This flexing body of a vacuum pump's diaphragm moves 3 mm each side of level at 1,450 rpm and rocks 3° with its rod, against 1 bar of warm air from below. Measured down from the plane where a flat plate clamps its rim, a 0.2 mm chemical-proof film covers the whole top and a 0.3 mm fabric ply, 78 mm across, lies under the film; a steel anchor, 34 mm across and 2 mm thick with six holes, starts at 3.5 mm, and its 12 mm neck meets a 37 mm support disc at 7 mm; the rim's seat is 1.2 mm down between 70 and 73 mm diameter, with a groove 2.6 mm deep from 73 to 82 mm. The chamber's ceiling is 3.6 mm above the plane over the middle 42 mm, and 6,000 are needed a year.

At 87,000 flexes an hour the body has to be rubber. I choose EPDM, compression moulded round anchor, fabric and film in one shot. The film keeps the vapour off it.

The hub is 7 mm thick and tapers from 38 to 37 mm, to sit on its support disc. It leaves 3 mm of rubber between fabric and anchor, and 1.5 mm below the anchor. A 1 mm fillet eases the step to the web.

The web is 1.2 mm thick, fabric included, and 15 mm wide. A flat web would have to stretch by about 0.34 mm at the ends of travel. A roll 1.6 mm high, toward the chamber, stores 0.45 mm.

At the rim a bead 3 mm wide and 3 mm high lies in the groove. Film and groove leave it 2.4 mm, a squeeze of 20%.

The part in CadQuery (millimetres):

```python
"""Diaphragm."""

from math import asin, cos, sin

import cadquery as cq

CHAMBER_D = 70
HUB_D = 40
DIAPHRAGM_D, FILM, WEB, HUB_T, BEAD_W, BEAD_H = 80, 0.2, 1.2, 7, 3, 3
FABRIC_D, FABRIC_T = DIAPHRAGM_D - 2, 0.3  # the ply that carries the air's load, clamped with the rim
ROLL = 1.6  # slack moulded into the web, toward the vacuum; the stroke takes most of it up, and does not stretch the facing
ANCHOR_D, ANCHOR_T, ANCHOR_UNDER, ANCHOR_HOLES, ANCHOR_HOLE, ANCHOR_PCD = 34, 2, 3.5, 6, 5, 23
STUD_D = 6
STUD_L = 12
SHOULDER_D = 12
SUPPORT_D = 37


def turned(points):
    """A solid of revolution about Z from (radius, z) corners."""
    return cq.Workplane("XZ").polyline(points).close().revolve(360, (0, 0, 0), (0, 1, 0))


def web_section(top, bottom, outside=DIAPHRAGM_D):
    """A layer of the diaphragm between two depths under its wetted face; three arcs make the roll."""
    quarter = (CHAMBER_D - HUB_D) / 8
    radius = quarter ** 2 / ROLL + ROLL / 4
    turn = asin(quarter / radius)

    def roll_ends(depth):
        run = (radius + depth) * sin(turn)
        z = -depth + (radius + depth) * (1 - cos(turn))
        return (HUB_D / 2 + run, z), (CHAMBER_D / 2 - run, z)

    top_inner, top_outer = roll_ends(top)
    bottom_inner, bottom_outer = roll_ends(bottom)
    return (
        cq.Workplane("XZ")
        .moveTo(0, -top)
        .lineTo(HUB_D / 2, -top)
        .tangentArcPoint(top_inner, relative=False)
        .tangentArcPoint(top_outer, relative=False)
        .tangentArcPoint((CHAMBER_D / 2, -top), relative=False)
        .lineTo(outside / 2, -top)
        .lineTo(outside / 2, -bottom)
        .lineTo(CHAMBER_D / 2, -bottom)
        .tangentArcPoint(bottom_outer, relative=False)
        .tangentArcPoint(bottom_inner, relative=False)
        .tangentArcPoint((HUB_D / 2, -bottom), relative=False)
        .lineTo(0, -bottom)
        .close()
    )


def make_diaphragm_fabric():  # open polyamide weave; the rubber strikes through it and bonds the facing
    return web_section(FILM, FILM + FABRIC_T, FABRIC_D).revolve(360, (0, 0, 0), (0, 1, 0))


def make_diaphragm_stud():
    top, under, tip = -ANCHOR_UNDER, -ANCHOR_UNDER - ANCHOR_T, -HUB_T - STUD_L
    stud = turned([(0, top), (ANCHOR_D / 2, top), (ANCHOR_D / 2, under), (SHOULDER_D / 2, under), (SHOULDER_D / 2, -HUB_T),
                   (STUD_D / 2, -HUB_T), (STUD_D / 2, tip + 0.7), (STUD_D / 2 - 0.7, tip), (0, tip)])
    holes = (
        cq.Workplane("XY", origin=(0, 0, under))
        .polarArray(ANCHOR_PCD / 2, 0, 360, ANCHOR_HOLES)
        .circle(ANCHOR_HOLE / 2)
        .extrude(ANCHOR_T)
    )
    return stud.cut(holes)


def diaphragm_outside():
    neck = HUB_D / 2 - 1
    web = web_section(FILM, FILM + WEB).revolve(360, (0, 0, 0), (0, 1, 0))
    hub = turned([(0, -HUB_T), (SUPPORT_D / 2, -HUB_T), (neck, -WEB), (0, -WEB)])
    bead_z = BEAD_W / 2 - FILM - BEAD_H
    bead = (  # the sealing bead
        cq.Workplane("XZ")
        .moveTo(DIAPHRAGM_D / 2 - BEAD_W, -FILM)
        .lineTo(DIAPHRAGM_D / 2, -FILM)
        .lineTo(DIAPHRAGM_D / 2, bead_z)
        .threePointArc((DIAPHRAGM_D / 2 - BEAD_W / 2, -FILM - BEAD_H), (DIAPHRAGM_D / 2 - BEAD_W, bead_z))
        .close()
        .revolve(360, (0, 0, 0), (0, 1, 0))
    )
    return (
        web.union(hub)
        .edges("%CIRCLE")
        .filter(lambda e: neck - 0.1 < e.radius() < neck)  # where the hub meets the web
        .fillet(1)
        .union(bead)
    )


result = diaphragm_outside().cut(make_diaphragm_stud()).cut(make_diaphragm_fabric())
```
